A sealed outer-rotor motor needs its lid, which also has to carry the stator and the upper bearing. Take the housing's mouth as 0, plus toward the stem above.

- Housing: bore 34 mm. Stem: socket 34 mm, 4.6 deep, its face at +2. Both joints must keep spray out with 1.5 mm O-rings.
- Four M2.5 screws on a 42.5 mm circle pass through from stem to housing.
- Stator: bore 11 mm, from -21 to -9; its coils start at 14 mm diameter and end at -7.
- Bearing 4 × 9 × 4: -9 to -5. Its outer ring must slide under a spring 8.7 mm across, which reaches to +1.
- Magnets turn round the stator with a 0.3 mm gap.
- Three leads rise 9.5 mm off centre through a bought grommet for a 5 mm hole. Air must also pass to the stem.

Peak torque on the stator is about 0.084 N m.

With only 0.3 mm between stator and magnets, the pilot, the stator's seat and the bearing's seat must share one axis. I turn all three in one chucking from 6061-T6, then drill and anodise.

A tube under the lid carries the stator outside and the bearing inside. It is 10.96 mm outside, which leaves a thin film for adhesive, and a 12.4 mm shoulder stops the stack. The bond needs little: 84 N mm at 5.5 mm radius over 415 mm² is 0.04 MPa. The bearing's bore is 9.01 mm so that the ring slides, and it opens to 9.3 mm below to let the bearing in easily. A 1.4 mm web closes the bore above the spring.

Spigots of 33.96 mm on both sides centre housing and stem. Each has a groove 1.13 mm deep, which squeezes its ring by about a quarter. The stem side is hollowed to save mass. Opposite the lead hole, a 2.9 mm hole lets the motor breathe.

CAD program (FreeCAD, mm):

```python
"""Motor lid. The lid with the tube that carries the stator outside and the upper bearing inside."""

import math

import FreeCAD as App
import Part
from FreeCAD import Vector

HOUSING_Z = 23
LID_Z = 61
CAP_Z = 63
LEAD_IN = 0.3
ROOT_R = 0.5
M25_CLEAR = 2.9
GROOVE_W = 2
GROOVE_DEPTH = 1.15
FLANGE_D = 47
BOLT_R = 21.25
CHAMBER_D = 34
FLOOR_T = 8.5
LID_SPIGOT, LID_LAND, LID_PLAY, LID_HOLLOW_D, LID_HOLLOW = 4, 1.2, 0.04, 28, 3.6
LEAD_HOLE = 5
LEAD_HOLE_R = 9.5
BREATHER_D = M25_CLEAR  # the motor's air passes to the stem and its vent
STATOR_STOP_D, TUBE_BORE, BOND = 12.4, 9.3, 0.04
UPPER_BEARING = (4, 9, 4)
UPPER_SEAT_D = UPPER_BEARING[1] + 0.01  # G6, the ring slides under its spring
SPRING_L = 6
STATOR_BORE = 11
STACK_H = 12
END_TURN_ROOM = 3
BELL_HUB_H = 4.5
SHAFT_COLLAR_H = 1
SHOULDER_Z = HOUSING_Z + FLOOR_T
BELL_Z = SHOULDER_Z + SHAFT_COLLAR_H
BELL_L = BELL_HUB_H + END_TURN_ROOM + STACK_H
STATOR_Z = BELL_Z + BELL_L - STACK_H
UPPER_BEARING_Z = STATOR_Z + STACK_H
SHAFT_L = UPPER_BEARING_Z + UPPER_BEARING[2]
LID_T = CAP_Z - LID_Z


def polar(radius, angle):
    return radius * math.cos(math.radians(angle)), radius * math.sin(math.radians(angle))


BOLTS = [polar(BOLT_R, 45 + 90 * k) for k in range(4)]


def half_section(corners):
    """A face to revolve about Z. A corner is (radius, z), or (radius, z, fillet); a negative fillet is a chamfer.

    Fillets and chamfers are for square corners, and the last corner is plain."""
    points = [Vector(corner[0], 0, corner[1]) for corner in corners]
    edges = []
    last = points[-1]
    for i, corner in enumerate(corners):
        point = points[i]
        size = corner[2] if len(corner) == 3 else 0
        back = (points[i - 1] - point).normalize() * abs(size)
        ahead = (points[(i + 1) % len(points)] - point).normalize() * abs(size)
        start, end = point + back, point + ahead
        edges.append(Part.LineSegment(last, start).toShape())
        if size > 0:
            middle = point + (back + ahead) * (1 - math.sqrt(0.5))
            edges.append(Part.Arc(start, middle, end).toShape())
        elif size < 0:
            edges.append(Part.LineSegment(start, end).toShape())
        last = end
    return Part.Face(Part.Wire(edges))


spigot, root = (CHAMBER_D - LID_PLAY) / 2, CHAMBER_D / 2 - GROOVE_DEPTH
groove, top = LID_SPIGOT - LID_LAND, LID_T + LID_SPIGOT
side = [(FLANGE_D / 2, 0, -0.4), (spigot, 0), (spigot, groove - GROOVE_W), (root, groove - GROOVE_W), (root, groove), (spigot, groove),
        (spigot, LID_SPIGOT, -0.4)]
tube, mouth, stop = (STATOR_BORE - BOND) / 2, STATOR_Z - LID_Z, STATOR_Z + STACK_H - LID_Z
seat, spring = UPPER_BEARING_Z - LID_Z - 0.5, SHAFT_L + SPRING_L - LID_Z
lid = half_section([
    (0, spring), (UPPER_SEAT_D / 2, spring), (UPPER_SEAT_D / 2, seat), (TUBE_BORE / 2, seat - 0.5), (TUBE_BORE / 2, mouth, -LEAD_IN),
    (tube, mouth, -LEAD_IN), (tube, stop), (STATOR_STOP_D / 2, stop), (STATOR_STOP_D / 2, -LID_SPIGOT, ROOT_R),
    *[(r, -z, *edge) for r, z, *edge in reversed(side)], *[(r, LID_T + z, *edge) for r, z, *edge in side],
    (LID_HOLLOW_D / 2, top, -LEAD_IN), (LID_HOLLOW_D / 2, top - LID_HOLLOW, ROOT_R), (0, top - LID_HOLLOW),
]).revolve(Vector(0, 0, 0), Vector(0, 0, 1), 360)


def hole(diameter, x, y):
    return Part.makeCylinder(diameter / 2, top - mouth, Vector(x, y, mouth))


holes = [hole(LEAD_HOLE, LEAD_HOLE_R, 0), hole(BREATHER_D, -LEAD_HOLE_R, 0)]
holes += [hole(M25_CLEAR, x, y) for x, y in BOLTS]

result = lid.cut(holes)
Part.show(result)
```
